- The larger gear of a spur pair that drives the hollow input shaft of a robot's reducer.
- Datum: the shaft's free end. The shaft is 45 in diameter and has two flats, 0.6 deep and 90° apart, over its first 30 mm. The reducer's face is at 32 mm.
- Mating pinion: module 1.5, 30 teeth, 20°, centre distance 63, its teeth from 0.5 to 12.5 mm.
- Screw heads ring the shaft from 15 mm on, leaving 91 mm clear between them. Behind them, from 22 mm, is a wall with an 88 hole. The reducer is fitted from the wall's far side with the wheel already on its shaft, so the whole wheel must pass through that hole.
- A fixed plate stands 6 mm beyond the shaft's end.
- Torque up to 6 N m, both ways, at 2750 rpm, in grease.
- Backlash counts, since it shows at the torch.
- One per robot, 300 a year.

At 63 mm centres and module 1.5 the two gears share 84 teeth, so this one has 54. At 6 N m the tooth force is 6 / 0.0405 = 148 N, or about 20 MPa at the root of a 12 mm wide tooth. Strength is no problem, but wear would open the backlash, so the teeth are hobbed in C45 and hardened.

The teeth sit at the shaft's end, from 0 to 12, level with the pinion and 3 mm short of the screw heads. The hub can only grow toward the reducer. At 62 in diameter it passes inside the screws and through the 88 hole, and ends at 28, which leaves 4 mm to the reducer.

The hub's 8.5 mm wall gives two M5 set screws enough thread. They press on the shaft's flats at 21 mm, so the wheel can't slip round. They are out of reach once the reducer is in, so they are tightened before; the teeth, 84 over their tips, then pass through the 88 hole with 2 mm to spare all round. A key would cut into a shaft that is already hollow. Both ends of the bore are chamfered to start it on the shaft.

The part in FreeCAD (millimetres):

```python
"""J4 wheel."""

import math
import FreeCAD as App
import Part
from FreeCAD import Vector

LEAD = 0.5  # chamfer at the mouth of a seat
WAVE_32_SHAFT = 45


def polar(r, angle):
    return Vector(r * math.cos(math.radians(angle)), r * math.sin(math.radians(angle)), 0)


def turned(profile):
    """A profile of (diameter, level), revolved about the Z axis."""
    points = [Vector(d / 2, 0, z) for d, z in profile]
    face = Part.Face(Part.makePolygon(points + points[:1]))
    return face.revolve(Vector(0, 0, 0), Vector(0, 0, 1), 360)


GEAR_MODULE = 1.5
J4_WHEEL_TEETH = 54
BACKLASH, GEAR_W = 0.08, 12
WHEEL_HUB_D, WHEEL_L, WHEEL_SET_Z = 62, 28, 21


def involute_gear(teeth):
    pitch = GEAR_MODULE * teeth / 2
    base, root, tip = pitch * math.cos(math.radians(20)), pitch - 1.25 * GEAR_MODULE, pitch + GEAR_MODULE

    def involute(r):
        a = math.acos(min(base / r, 1))
        return math.degrees(math.tan(a) - a)

    def half(r):
        return math.degrees((math.pi * GEAR_MODULE / 2 - BACKLASH) / (2 * pitch)) + involute(pitch) - involute(r)

    edges, step = [], 360 / teeth
    for k in range(teeth):
        up, down = ([polar(r, k * step + way * half(r)) for r in (root, pitch, tip)] for way in (-1, 1))
        edges += [
            Part.Arc(*up).toShape(),
            Part.makeLine(up[2], down[2]),
            Part.Arc(*down[::-1]).toShape(),
            Part.makeLine(down[0], polar(root, (k + 1) * step - half(root))),
        ]
    return Part.Face(Part.Wire(edges))


def gear_blank(teeth, hub_d, length, bore_d):
    """Teeth from z = 0, the hub beyond them."""
    rim = GEAR_MODULE * (teeth + 2) + 2  # clear of the tooth tips
    return [(bore_d + 1, 0), (rim, 0), (rim, GEAR_W), (hub_d + 2, GEAR_W), (hub_d, GEAR_W + 1), (hub_d, length), (bore_d + 1, length), (bore_d, length - LEAD), (bore_d, LEAD)]


WHEEL = gear_blank(J4_WHEEL_TEETH, WHEEL_HUB_D, WHEEL_L, WAVE_32_SHAFT)


def set_holes(hub_d, bore_d, z, size):
    depth = (hub_d - bore_d) / 2 + 1
    return [
        Part.makeCylinder(size / 2, depth + 1, side * (hub_d / 2 - depth) + Vector(0, 0, z), side)
        for side in (Vector(1, 0, 0), Vector(0, 1, 0))
    ]


WHEEL_HOLES = set_holes(WHEEL_HUB_D, WAVE_32_SHAFT, WHEEL_SET_Z, 5)

wheel = turned(WHEEL)
wheel = wheel.common(involute_gear(J4_WHEEL_TEETH).extrude(Vector(0, 0, WHEEL_L)))
wheel = wheel.cut(WHEEL_HOLES)

result = wheel
Part.show(result)
```
